- Clamps the inner race of a crossed roller bearing on a steel hub in a robot's wrist. The race mustn't lift when the load tilts it with up to 20 N m.
- Datum: the race's end face.
- The hub's thread is M50 × 0.75 and ends 3 mm above the datum.
- The inner race's land runs from 50 to 53.5 mm across. Outside that lie the bearing's seal and its outer race, which turn against this part.
- The surrounding bore is 60.5 mm and also turns against it.
- Screw heads sweep past 3.5 mm above the datum, on a 54 mm circle.
- It is tightened on the bench with a socket from above, before the bearing goes into that bore.
- Runs in grease.
- 1,500 a year.

To keep the race from lifting, the clamp must exceed about 4 × 20 N m / 0.052 m = 1.5 kN. Four turns of a 0.75 mm thread in C45 carry that easily, so the space decides the shape.

The nut is 3 mm thick. That uses the whole thread and stays 0.5 mm below the passing screw heads. It is 57 mm across, 1.75 mm clear of the bore around it.

Only the face from 50 to 53.5 mm touches the race. Beyond it the underside slopes up by 0.5 mm, so the nut doesn't rub on the seal or the outer race.

Four round notches, 1 mm deep in the rim, take a socket with four pegs from above. The nut goes on a clean, dry thread with threadlocker: if it worked loose, the race could lift, and two thirds of a turn would bring the nut up against the screw heads. The nut is turned from tube, which leaves little to bore out, then notched and blackened.

The part in OpenSCAD (millimetres):

```openscad
// Wrist inner ring nut.

$fn = 192;

RUNNING_GAP = 0.5;
ROLLER_BORE = 50;
ROLLER_LANDS = [53.5, 60.5];
NUT_T = 3;
INNER_NUT_D = 57;
NOTCH_D = 4;
NOTCH_DEPTH = 1;

eps = 0.01;

function spaced(count) = [for (k = [0 : count - 1]) (k + 0.5) * 360 / count];

// Bears on its race with the face at z = 0.
module ring_nut_outline() {
    polygon([
        [ROLLER_BORE / 2, 0],
        [ROLLER_LANDS[0] / 2, 0],
        [INNER_NUT_D / 2, RUNNING_GAP],
        [INNER_NUT_D / 2, NUT_T],
        [ROLLER_BORE / 2, NUT_T]
    ]);
}

// For a socket with four pegs.
module ring_nut_notches() {
    pcd = INNER_NUT_D + NOTCH_D - 2 * NOTCH_DEPTH;
    for (a = spaced(4))
        rotate([0, 0, a])
            translate([pcd / 2, 0, -eps])
                cylinder(d = NOTCH_D, h = NUT_T + 2 * eps);
}

difference() {
    rotate_extrude() ring_nut_outline();
    ring_nut_notches();
}
```
